Cables lie in a loose loop inside the hollow base of a palletizing arm. The base is open below and stands on pads, so dust and vermin could get in. Close it.

- Opening: 576 mm across, round the base's axis.
- Around it is a milled seat up to 624 mm across, 15 mm above the floor, facing down.
- Eight M6 threads, 12 deep, lie on a 598 mm circle, the first at 22.5°.
- The cover carries about 3 kg of cable. Sagging by a millimetre or so does no harm.
- Nothing may touch the floor.
- It goes on before the base is bolted down, and hardly ever comes off.
- IP54; 300 a year.

Hardly any load and a flat seat: a plain disc is enough. It is laser cut from 2 mm S235, which needs no die at this volume, and painted.

At 620 mm it fits the 624 mm seat with 2 mm to spare all round, and overlaps the opening by 22 mm. That is wide enough for a bead of liquid gasket inside the screws. Eight 6.6 mm holes match the threads.

With 3 kg of cable and its own 4.7 kg, the disc sags by less than 1 mm even if its edge is free to tilt, so it needs no ribs or beads.

Its underside lies 13 mm above the floor, and the 6 mm screw heads still clear the floor by 7.

The part in OpenSCAD (millimetres):

```openscad
// Floor plate. z = 0 is its underside, 13 above the floor; the base's axis is x = y = 0.

$fn = 360;

CLEARANCE_M6 = 6.6;

FLOOR_PLATE = 620;
FLOOR_PLATE_THICK = 2;
FLOOR_SCREWS = circle_of(299, 8, 22.5);

function polar(radius, angle, centre = [0, 0]) =
    centre + radius * [cos(angle), sin(angle)];

function circle_of(radius, count, first = 0, centre = [0, 0]) =
    [for (k = [0 : count - 1]) polar(radius, first + 360 * k / count, centre)];

module floor_plate() {
    linear_extrude(height = FLOOR_PLATE_THICK)
        difference() {
            circle(d = FLOOR_PLATE);
            for (p = FLOOR_SCREWS)
                translate(p)
                    circle(d = CLEARANCE_M6, $fn = 96);
        }
}

floor_plate();
```
